The mower's cutting motor hangs in a round cup that slides up and down a tower. This part closes the cup, carries the lifting nut and stops the cup turning.

Datum: the cup's axis and top face.
- Cup: 80 mm outside; three 2.3 mm bores, 9.5 deep, on a 69 mm circle at 60, 180 and 300°. At 0° a cable grommet ends flush with the rim.
- Nut: 18 mm body, 10 long, under a 36 x 3 mm flange with three 3.2 mm holes on a 27 mm circle at 0, 120 and 240°.
- Tower: 80.8 mm bore, with a slot at 0°, 20.8 wide, from 40.4 to 47 mm radius.
- Free height above the cup: 15 mm.

It carries 20 N of weight, upward knocks, and 3 N m when the screw jams. Damp, up to 40 °C. Quantity: 40 a year.

Three jobs fit in one flat PETG print: an 80 mm disc, 8 mm thick, with a tongue. It prints on its underside without support, and that flat face also holds the cable grommet down.

The tongue is 20 mm wide and reaches 45 mm from the axis, with 0.4 mm of play each side in the slot. A 3 N m jam gives 3,000 / 42 = 71 N there. On 8 by 6 mm of contact that is about 1.5 MPa.

The nut's body drops into an 18.3 mm hole, with its flange on top, so knocks from below press the lid against the metal flange. The 20 N weight hangs on three thread-forming screws. Through the 3 mm flange, a 9.5 mm screw reaches 6.5 mm into the lid. Its tapered point takes 2.3 mm of that, which leaves 4.2 mm of full thread to carry about 7 N a screw.

The cup's three screws sit in counterbores that leave 3 mm under their heads, so the same screws reach 6.5 mm into the cup.

The model, in CadQuery:

```python
"""Cup lid."""

import math
import cadquery as cq

TAPPER_PILOT = 2.3
TAPPER_CLEAR = 3.2
CUP_D = 80
CUP_LID_T = 8
CUP_LID_PCD = 69
CUP_KEY = (20, 45)
NUT_STEPS = [(18, 10), (36, 13)]
NUT_PCD = 27


def round_of(diameter, count, start=0):
    """Points on a bolt circle."""
    return [(diameter / 2 * math.cos(a := math.radians(start + 360 * k / count)), diameter / 2 * math.sin(a)) for k in range(count)]


key = cq.Workplane("XY").box(CUP_KEY[1], CUP_KEY[0], CUP_LID_T, centered=(False, True, False))

result = (
    cq.Workplane("XY")
    .circle(CUP_D / 2)
    .extrude(CUP_LID_T)
    .union(key)
    .faces(">Z")
    .workplane(origin=(0, 0, CUP_LID_T))
    .hole(NUT_STEPS[0][0] + 0.3)
    .pushPoints(round_of(CUP_LID_PCD, 3, 60))
    .cboreHole(TAPPER_CLEAR, 6.4, CUP_LID_T - 3)
    .pushPoints(round_of(NUT_PCD, 3))
    .hole(TAPPER_PILOT)
)
```
